Air gripper housing and cylinder for dusty machines; 5,000 a year, up to 8.5 bar. Datum: bore axis at the rear face, z forward, x along finger travel.

- Piston 15.88 with O-ring, stopping at a wall at z 22; rod 7.94 continues through an 8 × 11 × 2.2 lip seal.
- Cap 15.9, flange 16.9 at z 3 to 4; 17 mm DIN 472 ring behind.
- Two levers, 7.6 wide, rock on 2.97 shafts along y at x ±10, z 34.
- Guide 38 × 23.6 at z 39.5: M2.5 screws at (±13.5, ±8.7), 3 mm dowels at (0, ±8.5).
- Boot bead all round, z 36.2 to 37.6.
- M5 air ports on -x at (y, z) (6.5, 7.5), (-6.5, 19).
- Mounting: 17 H9 recess, 2 deep; rear M4 at (11, 7.5), (-11, -7.5); 3 H9 pin at (11, -6.5); M4 through y at x ±12, z 24.5; M4 on +x at y ±8, z 30.
- Four round 4 mm switches alongside the piston.

One piece has to be cylinder, lever housing and mounting block. I saw it from an extruded 6063-T6 T bar, then bore and mill it. The stem is 30.6 mm wide, and the head widens to 38 at z 34.8 to carry the guide. Hard anodising gives the 16 mm bore a wearing surface.

The front wall runs from z 22 to 29, which leaves room for the rod seal's groove. Above it a 28.6 × 8.2 pocket, open at the seat, gives the levers 0.3 mm a side. Their shafts slide through 3 mm cross holes, and M2.5 set screws from the seat lock them. These holes open below the boot's bead, so the shafts end 0.8 mm short of each face and the wells over them are caulked with silicone, to keep dust out of the pocket.

Switch grooves 4.2 mm wide leave 1.25 mm to the bore. At 8.5 bar the hoop stress there is 0.85 × 8 / 1.25 = 5.4 MPa. From the floor of each port a 1.5 mm drilling enters the bore off centre. The boot groove is 0.8 deep, with rounded corners.

The model, in FreeCAD:

```python
"""Body."""

import math

import FreeCAD as App
import Part
from FreeCAD import Vector

BORE = 16
ROD_HOLE = 8
EDGE = 0.2  # broken edges and countersunk mouths
LEAD_IN = 0.3
TAP_DRILL = {1.6: 1.25, 2.5: 2.05, 3: 2.5, 4: 3.3, 5: 4.2}
DRILL_POINT = 140
PILOT_D, PILOT_PAST = 2.8, 0.6  # the drill before the 3 mm reamers, and how much deeper it goes
BODY_W, BODY_T = 30.6, 23.6
HEAD_W, HEAD_Z = 38, 34.8  # under the boot's skirt
SEAT_Z = 39.5  # the guide's seat, low enough for the guide to clear the boot's folds
BEAD_Z, BEAD_H, BEAD_DEPTH, BEAD_R = 36.2, 1.4, 0.8, 1.5  # groove round the head
RECESS_D, RECESS_DEPTH = 17, 2  # centring recess 17 H9
RING_GROOVE_D, RING_GROOVE_W = 17.8, 1.1  # DIN 472, for a bore of 17
STEP_Z, BORE_END_Z = 4.1, 22
SEAL_LEAD = (0.25, 0.7)  # radial and axial lead-in for the O-rings
ROD_SEAL_Z = 23.2
ROD_SEAL_D = 11
ROD_SEAL_W = 2.5
POCKET_L, POCKET_W, POCKET_R, POCKET_Z = 28.6, 8.2, 2.2, 29
SWITCH_X, SWITCH_Y, SWITCH_D, SWITCH_MOUTH, SWITCH_END = 5.9, 9.7, 4.2, 3, 30  # round 4 mm switches slide in after anodising
SWITCH_DEPTH = SWITCH_END - SWITCH_MOUTH / 2
MOUNT = 4  # all mounting threads are M4
CROSS_X, CROSS_Z, CROSS_D, CROSS_THREAD = 12, 24.5, 3.4, 8
SIDE_Y, SIDE_Z, SIDE_THREAD, SIDE_DRILL = 8, 30, 4.5, 5.7
REAR_HOLES, REAR_THREAD, REAR_DRILL = [(11, 7.5), (-11, -7.5)], 8, 10
LOCATOR_AT, LOCATOR_D, LOCATOR_DEPTH = (11, -6.5), 3, 3  # for the user's dowel, 3 H9
PORT, PORT_THREAD, PORT_DRILL = 5, 4.5, 6  # M5 x 0.8 air ports
OPEN_PORT, CLOSE_PORT = (6.5, 7.5), (-6.5, 19)  # y and z on the left side
DUCT_D, DUCT_Y, DUCT_DEPTH = 1.5, 5.5, 11.5  # from each port's floor into the bore
PIVOT_X, PIVOT_Z, PIVOT_D = 10, 34, 3
LOCK = 2.5
LOCK_Y = 6.6
BOLT = 2.5
BOLT_X = 13.5
BOLT_Y = 8.7
BOLT_THREAD = 4.8
BOLT_DRILL = 5.6
DOWEL_Y = 8.5
DOWEL_IN = 3.5
DOWEL_PRESS = 2.97
SIDES = (1, -1)


def point_length(d):
    return d / 2 / math.tan(math.radians(DRILL_POINT / 2))


def outline(points, y=0):
    """The face with these corners (x, z), square to Y."""
    corners = [Vector(x, y, z) for x, z in points]
    return Part.Face(Part.makePolygon(corners + corners[:1]))


def turned(profile):
    """The solid of revolution about Z with this outline of (radius, z)."""
    return outline(profile).revolve(Vector(0, 0, 0), Vector(0, 0, 1), 360)


def blind_hole(d, depth, drill=None, drilled=None, flat=False, mouth=EDGE):
    """A countersunk hole down from z = 0, threaded or reamed to depth; the drill goes on beyond."""
    drill, drilled = drill or d, drilled or depth
    wall = [(d / 2, -depth)] + ([(drill / 2, -depth), (drill / 2, -drilled)] if drill < d else [])
    return turned([(0, 0), (d / 2 + mouth, 0), (d / 2, -mouth), *wall, (0, -drilled - (0 if flat else point_length(drill)))])


def tapped_hole(size, thread, drilled, flat=False):
    return blind_hole(size, thread, TAP_DRILL[size], drilled, flat)


def dowel_hole(d, depth):
    return blind_hole(d, depth, PILOT_D, depth + PILOT_PAST, mouth=LEAD_IN)


def placed(hole, at, outward=(0, 0, 1)):
    """The hole with its mouth at this point of a face that looks outward."""
    hole.Placement = App.Placement(Vector(*at), App.Rotation(Vector(0, 0, 1), Vector(*outward)))
    return hole


def rounded_box(length, width, height, radius, z):
    """A box centred on the Z axis, standing on z, with rounded upright edges."""
    box = Part.makeBox(length, width, height, Vector(-length / 2, -width / 2, z))
    return box.makeFillet(radius, [e for e in box.Edges if e.BoundBox.ZLength > height / 2])


def switch_slot(x, side):
    """The mouth of a switch groove, round at its end."""
    r, y = SWITCH_MOUTH / 2, side * SWITCH_Y
    left, right = Vector(x - r, y, SWITCH_DEPTH), Vector(x + r, y, SWITCH_DEPTH)
    sides = Part.makePolygon([left, Vector(x - r, y, -SWITCH_END), Vector(x + r, y, -SWITCH_END), right])
    end = Part.Arc(right, Vector(x, y, SWITCH_END), left).toShape()
    return Part.Face(Part.Wire(sides.Edges + [end])).extrude(Vector(0, side * SWITCH_D, 0))


def body_section(stock=0.0):
    """The T of the extruded bar, as (x, z), with stock on the rear face and the seat."""
    half = [(BODY_W / 2, -stock), (BODY_W / 2, HEAD_Z), (HEAD_W / 2, HEAD_Z), (HEAD_W / 2, SEAT_Z + stock)]
    return half + [(-x, z) for x, z in reversed(half)]


cylinder = turned([
    (0, 0), (RECESS_D / 2 + LEAD_IN, 0), (RECESS_D / 2, LEAD_IN), (RECESS_D / 2, RECESS_DEPTH),
    (RING_GROOVE_D / 2, RECESS_DEPTH), (RING_GROOVE_D / 2, RECESS_DEPTH + RING_GROOVE_W), (RECESS_D / 2, RECESS_DEPTH + RING_GROOVE_W),
    (RECESS_D / 2, STEP_Z), (BORE / 2 + SEAL_LEAD[0], STEP_Z), (BORE / 2, STEP_Z + SEAL_LEAD[1]), (BORE / 2, BORE_END_Z),
    (ROD_HOLE / 2 + LEAD_IN, BORE_END_Z), (ROD_HOLE / 2, BORE_END_Z + LEAD_IN), (ROD_HOLE / 2, ROD_SEAL_Z),
    (ROD_SEAL_D / 2, ROD_SEAL_Z), (ROD_SEAL_D / 2, ROD_SEAL_Z + ROD_SEAL_W), (ROD_HOLE / 2, ROD_SEAL_Z + ROD_SEAL_W),
    (ROD_HOLE / 2, POCKET_Z), (0, POCKET_Z)])

body = outline(body_section(), -BODY_T / 2).extrude(Vector(0, BODY_T, 0))
body = body.makeChamfer(EDGE, [e for e in body.Edges if abs(abs(e.CenterOfMass.y) - BODY_T / 2) < 1e-6])

# Cylinder, with its ring groove and rod seal groove
body = body.cut(cylinder)

# Lever pocket
body = body.cut(rounded_box(POCKET_L, POCKET_W, SEAT_Z - POCKET_Z, POCKET_R, POCKET_Z)).removeSplitter()
pocket_rim = [
    e for e in body.Edges
    if abs(e.CenterOfMass.z - SEAT_Z) < 1e-6
    and abs(e.CenterOfMass.x) < POCKET_L / 2 + 0.1
    and abs(e.CenterOfMass.y) < POCKET_W / 2 + 0.1
]
body = body.makeChamfer(LEAD_IN, pocket_rim)

# Groove for the boot's bead
around = Part.makeBox(HEAD_W + 2, BODY_T + 2, BEAD_H, Vector(-HEAD_W / 2 - 1, -BODY_T / 2 - 1, BEAD_Z))
core = rounded_box(HEAD_W - 2 * BEAD_DEPTH, BODY_T - 2 * BEAD_DEPTH, BEAD_H, BEAD_R, BEAD_Z)
body = body.cut(around.cut(core))

# Switch grooves: drilled from the rear, then opened to the broad faces
switch_bore = [(0, 0), (SWITCH_D / 2, 0), (SWITCH_D / 2, SWITCH_DEPTH), (0, SWITCH_DEPTH + point_length(SWITCH_D))]
body = body.cut([placed(turned(switch_bore), (i * SWITCH_X, j * SWITCH_Y, 0)) for i in SIDES for j in SIDES])
body = body.cut([switch_slot(i * SWITCH_X, j) for i in SIDES for j in SIDES]).removeSplitter()

# Broad faces: mounting holes and lever shaft holes
body = body.cut([
    Part.makeCylinder(CROSS_D / 2, 2 * BODY_T, Vector(side * CROSS_X, -BODY_T, CROSS_Z), Vector(0, 1, 0))
    for side in SIDES])
for face in SIDES:
    body = body.cut([
        placed(blind_hole(MOUNT, CROSS_THREAD, flat=True), (side * CROSS_X, face * BODY_T / 2, CROSS_Z), (0, face, 0))
        for side in SIDES])
    body = body.cut([
        placed(blind_hole(PIVOT_D, BODY_T / 2, flat=True, mouth=LEAD_IN), (side * PIVOT_X, face * BODY_T / 2, PIVOT_Z), (0, face, 0))
        for side in SIDES])

# Right side: mounting threads
body = body.cut([
    placed(tapped_hole(MOUNT, SIDE_THREAD, SIDE_DRILL), (BODY_W / 2, side * SIDE_Y, SIDE_Z), (1, 0, 0))
    for side in SIDES])

# Left side: air ports and their ducts
for y, z in (OPEN_PORT, CLOSE_PORT):
    body = body.cut(placed(tapped_hole(PORT, PORT_THREAD, PORT_DRILL, flat=True), (-BODY_W / 2, y, z), (-1, 0, 0)))
    duct_start = Vector(-BODY_W / 2, DUCT_Y if y > 0 else -DUCT_Y, z)
    body = body.cut(Part.makeCylinder(DUCT_D / 2, DUCT_DEPTH, duct_start, Vector(1, 0, 0)))

# Rear face: mounting threads and locating hole
body = body.cut([placed(tapped_hole(MOUNT, REAR_THREAD, REAR_DRILL), (x, y, 0), (0, 0, -1)) for x, y in REAR_HOLES])
body = body.cut(placed(dowel_hole(LOCATOR_D, LOCATOR_DEPTH), (*LOCATOR_AT, 0), (0, 0, -1)))

# Seat: guide screws, set screws and dowels
body = body.cut([
    placed(tapped_hole(BOLT, BOLT_THREAD, BOLT_DRILL), (i * BOLT_X, j * BOLT_Y, SEAT_Z))
    for i in SIDES for j in SIDES])
body = body.cut([
    placed(blind_hole(LOCK, SEAT_Z - PIVOT_Z, flat=True), (side * PIVOT_X, side * LOCK_Y, SEAT_Z))
    for side in SIDES])
body = body.cut([placed(dowel_hole(DOWEL_PRESS, DOWEL_IN), (0, side * DOWEL_Y, SEAT_Z)) for side in SIDES])

result = body.removeSplitter()
Part.show(result)
```
